The stem joins an air piston to the plate of a vacuum valve. Distances are from the face where it meets the plate, toward the piston.

- Plate: 8 mm bore going 6 mm the other way, closed gas-tight against vacuum.
- Guide bush: 12.02 mm bore, 48 mm long. A 12 x 2 O-ring next to it seals 7 bar air on the sliding stem.
- Piston end: a hardened support ring, 14 x 8.1 and 1.2 thick, rests on the stem at 87.8 mm. Then come a piston 5.5 mm thick with an 8.1 mm bore, sealed by an 8 x 1.5 O-ring at its middle, a 1.6 mm washer and an M8 lock nut 9.2 mm high.
- The nut is tightened to 10 Nm when the plate is already fixed to a bellows that must not be twisted. Only the piston end can be reached.
- Pull: up to 1,900 N, 2 million times.
- 1,500 stems a year.

The nut has to be tightened without the torque reaching the bellows. So the piston end has a 4 mm hexagon socket, 5 mm deep, and a key holds the stem there.

The material is 316L, because the far end is welded into the plate and its tip sees vacuum. The stem is turned, then ground to 11.95 mm where bush and seal run. A 7.95 mm tenon, 6 mm long, fits the plate's bore, and the shoulder sets the depth.

The piston end is 8 mm across and 20 mm long. It is threaded only over the last 13.5 mm, so the piston's O-ring sits on plain metal. The stack is 17.5 mm high, which leaves 2.5 mm beyond the nut. A relief, 7.6 mm across and 1.1 wide, lets the support ring lie flat on the shoulder.

Tightening gives up to 10 / (0.2 × 0.008) = 6.2 kN on a greased thread. A new lock nut's own drag can take up to 6 of the 10 Nm, which leaves 4 / (0.2 × 0.008) = 2.5 kN. That is still more than the 1,900 N pull, so the joint does not open.

The model, in FreeCAD:

```python
"""Stem. z = 0 is the shoulder under the support ring; z rises toward the plate, whose face is at z = 87.8."""

import math

import FreeCAD as App
import Part
from FreeCAD import Vector

COVER_H = 13
HOUSING_H = 50
SEAT_Z = 64
CONE_Z = 6
PISTON_GAP = 0.5
STEM_D = 12
STEM_END_D = 8
STEM_END_L = 20
TENON_D = 8
RELIEF_D, RELIEF_W = 7.6, 1.1  # lets the support ring sit flat on the stem's shoulder
KEY, KEY_L, KEY_PILOT, KEY_PILOT_L = 4, 5, 4.1, 6.5  # an ISO 2936 key holds the stem while the nut is tightened to 10 Nm
FLOOR_Z = 38
PISTON_T = 5.5
PUSHER_H = 4.5
PAD_Z = 8
SUPPORT_T = 1.2
RUN = 0.05
Z_BODY = COVER_H + HOUSING_H
Z_SEAT = Z_BODY + SEAT_Z
Z_SOFT = COVER_H + FLOOR_Z - PAD_Z
Z_PISTON = Z_SOFT - PUSHER_H - PISTON_GAP - PISTON_T
Z_SHOULDER = Z_PISTON + PISTON_T + SUPPORT_T
STEM_L = Z_SEAT - Z_SHOULDER
STEM_END = [(STEM_END_D - 2, -STEM_END_L), (STEM_END_D, 1 - STEM_END_L), (STEM_END_D, 0), (STEM_D - 0.8, 0), (STEM_D - RUN, 1.5)]
TENON = [(TENON_D - 0.4, STEM_L + CONE_Z), (TENON_D - RUN, STEM_L + CONE_Z - 0.2), (TENON_D - RUN, STEM_L),
         (STEM_D - 0.4, STEM_L), (STEM_D - RUN, STEM_L - 0.2)]


def to_axis(corners):
    """The half section between an outline and the axis."""
    outline = [(0, corners[0][1]), *corners, (0, corners[-1][1])]
    points = [Vector(d / 2, 0, z) for d, z in outline]
    return Part.Face(Part.makePolygon(points + points[:1]))


def groove(d, root_d, z, width):
    base = Vector(0, 0, z - width / 2)
    return Part.makeCylinder(d / 2, width, base).cut(Part.makeCylinder(root_d / 2, width, base))


def hexagon(across, height, z=0):
    radius = across / 2 / math.cos(math.radians(30))
    points = [Vector(radius * math.cos(math.radians(a)), radius * math.sin(math.radians(a)), z)
              for a in range(0, 360, 60)]
    return Part.Face(Part.makePolygon(points + points[:1])).extrude(Vector(0, 0, height))


stem = to_axis(STEM_END + TENON[::-1]).revolve(Vector(0, 0, 0), Vector(0, 0, 1), 360)
stem = stem.cut(groove(STEM_D, RELIEF_D, -RELIEF_W / 2, RELIEF_W))
stem = stem.cut(hexagon(KEY, KEY_L, -STEM_END_L))
stem = stem.cut(Part.makeCylinder(KEY_PILOT / 2, KEY_PILOT_L, Vector(0, 0, -STEM_END_L)))

result = stem.removeSplitter()
Part.show(result)
```
